- Shows an A4 card in portrait, from both sides, on top of a counter stand.
- Card: 210 × 297 mm, ±2 mm, up to 2 mm thick with its sleeve, weighing up to 1 N. Shop staff change it while the frame stays on the stand.
- Datum: middle of the frame's lower edge.
- Clip that holds it there: 66 mm long, with jaws 9.5 mm apart. From 5.5 mm above the datum, two hooked lips, 29 mm long and 7.1 mm apart, close over the frame. The clip ends 8.5 mm above the datum.
- A hand may rest on the middle of the top with 10 N, and push there with 100 N when the pole is at its lower stop.
- It travels in a carton of 400 × 250 mm.
- Indoors, wiped with cleaner; 50,000 a year.

At this volume one ABS injection moulding beats two halves that have to be joined. A flat core forms the card's channel and draws out through a slot in the top, so the card goes in the same way and its own weight keeps it there.

The channel is 213 mm wide at its floor, for a 212 mm card, and 214.6 at the slot. Its gap grows from 2.4 to 3.2 mm. This taper frees the long core. The channel is 8 mm deep at the bottom and about 10 at the sides, so even a 208 mm card pushed to one side stays in.

Outside, the frame measures 218 × 305 mm with a 12 mm border.

The outer 5.5 mm of the border is a 9.5 mm thick rim; the rest is 7.5 mm. The clip's lips hook over this step. The rim's outer edges are rounded to 2 mm, so they wedge the lips apart. The resting hand is to be tested; the 100 N push is missed, as the frame buckles at an estimated 18 N.

CAD program (FreeCAD, mm):

```python
"""Frame."""

import math

import FreeCAD as App
import Part
from FreeCAD import Vector

DRAFT = 1
FRAME_W, FRAME_H, FRAME_R = 218, 305, 10
BORDER, WINDOW_R = 12, 8
RIM_W, RIM_EDGE, STEP_EDGE, FLANGE_EDGE = 5.5, 2, 0.3, 0.4
RIM_T, FLANGE_T = 9.5, 7.5
CHANNEL_W, CHANNEL_GAP, CHANNEL_FLOOR = 213, 2.4, 4  # takes an ISO 216 A4 card of up to 212 across
MOUTH_W, MOUTH_GAP = 214.6, 3.2  # the channel widens toward the slot in the top


def rectangle(width, gap, z):
    x, y = width / 2, gap / 2
    return Part.makePolygon(
        [Vector(-x, -y, z), Vector(x, -y, z), Vector(x, y, z), Vector(-x, y, z), Vector(-x, -y, z)]
    )


def card_room():
    # channel on three sides of the frame and entry slot in its top
    room = Part.makeLoft(
        [
            rectangle(CHANNEL_W, CHANNEL_GAP, CHANNEL_FLOOR),
            rectangle(MOUTH_W, MOUTH_GAP, FRAME_H),
        ],
        True,
        True,
    )
    corners = [
        e
        for e in room.Edges
        if abs(e.CenterOfMass.z - CHANNEL_FLOOR) < 1e-4 and abs(e.CenterOfMass.x) > 1
    ]
    return room.makeFillet(1, corners)


def rounded_block(inset, radius, taper, offset=0):
    depth = RIM_T / 2
    draw = depth * math.tan(math.radians(taper))
    w, h = FRAME_W / 2 - inset, FRAME_H / 2 - inset
    u, v = w - radius, h - radius

    # two crossing wedges, with a quarter cone in each corner
    across = Part.makeWedge(-w + draw, -depth, -v, -v, -w, w - draw, 0, v, v, w)
    upright = Part.makeWedge(-u, -depth, -h + draw, -h, -u, u, 0, h - draw, h, u)
    corners = []
    for turn, x, z in ((0, u, v), (90, -u, v), (180, -u, -v), (270, u, -v)):
        corner = Part.makeCone(radius, radius - draw, depth, Vector(0, 0, 0), Vector(0, 0, 1), 90)
        corner.rotate(Vector(0, 0, 0), Vector(0, 0, 1), turn)
        corner.rotate(Vector(0, 0, 0), Vector(1, 0, 0), 90)
        corner.translate(Vector(x, 0, z))
        corners.append(corner)

    block = across.multiFuse([upright] + corners).removeSplitter()
    block.translate(Vector(0, -offset, FRAME_H / 2))
    return block


def face_at(shape, y):
    return next(f for f in shape.Faces if abs(f.CenterOfMass.y - y) < 1e-4)


frame = rounded_block(0, FRAME_R, DRAFT)
frame = frame.makeFillet(RIM_EDGE, face_at(frame, -RIM_T / 2).Edges)

frame = frame.cut(rounded_block(RIM_W, FRAME_R - RIM_W, -DRAFT, offset=FLANGE_T / 2))
rim = face_at(frame, -RIM_T / 2)
step_edges = [e for w in rim.Wires if not w.isSame(rim.OuterWire) for e in w.Edges]
frame = frame.makeFillet(STEP_EDGE, step_edges)

frame = frame.cut(rounded_block(BORDER, WINDOW_R, -DRAFT))
frame = frame.makeFillet(FLANGE_EDGE, face_at(frame, -FLANGE_T / 2).Edges)

frame = frame.fuse(frame.mirror(Vector(0, 0, 0), Vector(0, 1, 0))).removeSplitter()
result = frame.cut(card_room())
Part.show(result)
```
